- Lid for the open tray on a welding robot's turret; the tray is a blind pocket and holds no cables. The lid also carries a welding-current terminal.
- Datum: swivel axis, X forward, Y left.
- The tray's flat rim is about 17 mm wide. Its outer corners are (-66, -142), (-146, -168), (-194, -88), (-212, -15), (-184, 100) and (-66, -46), rounded by 16 mm, but by 150 mm at the third and fourth.
- Six M5 threads: (-77, -131), (-122, -150), (-182, -88), (-196, -12), (-178, 72), (-76, -50).
- Terminal: 32 mm insulator, 30 mm high, held from below by an M8 screw at (-130, -50).
- An M8 bolt for the user's hoses passes through at (-141, -153) into the rim.
- The welding lead may pull the terminal's top sideways with 150 N.
- Spatter and splashes; the rim gets liquid sealant.
- 4,000 pieces yearly.

This lid is flat, because the rim and the terminal's foot both are. It is laser-cut from steel sheet and painted; bends or a stamping tool would add nothing.

The terminal sets the thickness. A pull of 150 N at 30 mm is 4.5 N·m, put into the sheet away from the rim. If a 50 mm strip on each side shares it, 3 mm sheet sees 4,500/(2×75) = 30 MPa.

The outline follows the rim, 1 mm inside its nominal edge, so the casting's tolerance does not leave the sheet overhanging. Six 5.5 mm holes match the threads. Two 9 mm holes take the terminal's screw and the user's bolt. The second lies over the rim, so hose loads go into the casting and do not bend the lid.

CAD program (FreeCAD, mm):

```python
"""Turret cover."""

import math
import FreeCAD as App
import Part
from FreeCAD import Vector

CLEAR = {3: 3.4, 4: 4.5, 5: 5.5, 6: 6.6, 8: 9, 10: 11, 16: 18}

TRAY = [(-66, -142, 16), (-146, -168, 16), (-194, -88, 150), (-212, -15, 150), (-184, 100, 16), (-66, -46, 16)]
TRAY_COVER_T = 3
TRAY_SCREWS = [(-77, -131), (-122, -150), (-182, -88), (-196, -12), (-178, 72), (-76, -50)]
TRAY_BOLT = (-141, -153)
TERMINAL = (-130, -50)


def outline(corners):
    """A flat face on z = 0, through corners (x, y, radius)."""
    spots, runs = [Vector(x, y, 0) for x, y, r in corners], []
    for k, (x, y, r) in enumerate(corners):
        here = spots[k]
        back = (spots[k - 1] - here).normalize()
        on = (spots[(k + 1) % len(spots)] - here).normalize()
        half = back.getAngle(on) / 2
        middle = (back + on).normalize()
        runs.append((here + back * (r / math.tan(half)), here + middle * (r / math.sin(half) - r), here + on * (r / math.tan(half))))
    edges = []
    for run, following in zip(runs, runs[1:] + runs[:1]):
        edges.append(Part.Arc(*run).toShape())
        edges.append(Part.LineSegment(run[-1], following[0]).toShape())
    return Part.Face(Part.Wire(edges))


def inset(corners, by):
    """The same corners, moved inward."""
    spots = [Vector(x, y, 0) for x, y, r in corners]
    sense, out = math.copysign(1, sum(a.cross(b).z for a, b in zip(spots, spots[1:] + spots[:1]))), []
    for k, (x, y, r) in enumerate(corners):
        a = (spots[k] - spots[k - 1]).normalize()
        b = (spots[(k + 1) % len(spots)] - spots[k]).normalize()
        moved = spots[k] + Vector(-a.y - b.y, a.x + b.x, 0) * (sense * by / (1 + a.dot(b)))
        out.append((moved.x, moved.y, max(r - by * math.copysign(1, sense * a.cross(b).z), 1)))
    return out


def plate(corners, t, *holes):
    """A flat piece on z = 0, with sets of holes (diameter, places)."""
    part = outline(corners).extrude(Vector(0, 0, t))
    for d, places in holes:
        for x, y in places:
            part = part.cut(Part.makeCylinder(d / 2, t + 2, Vector(x, y, -1)))
    return part


result = plate(inset(TRAY, 1), TRAY_COVER_T, (CLEAR[5], TRAY_SCREWS), (CLEAR[8], [TERMINAL, TRAY_BOLT]))
Part.show(result)
```
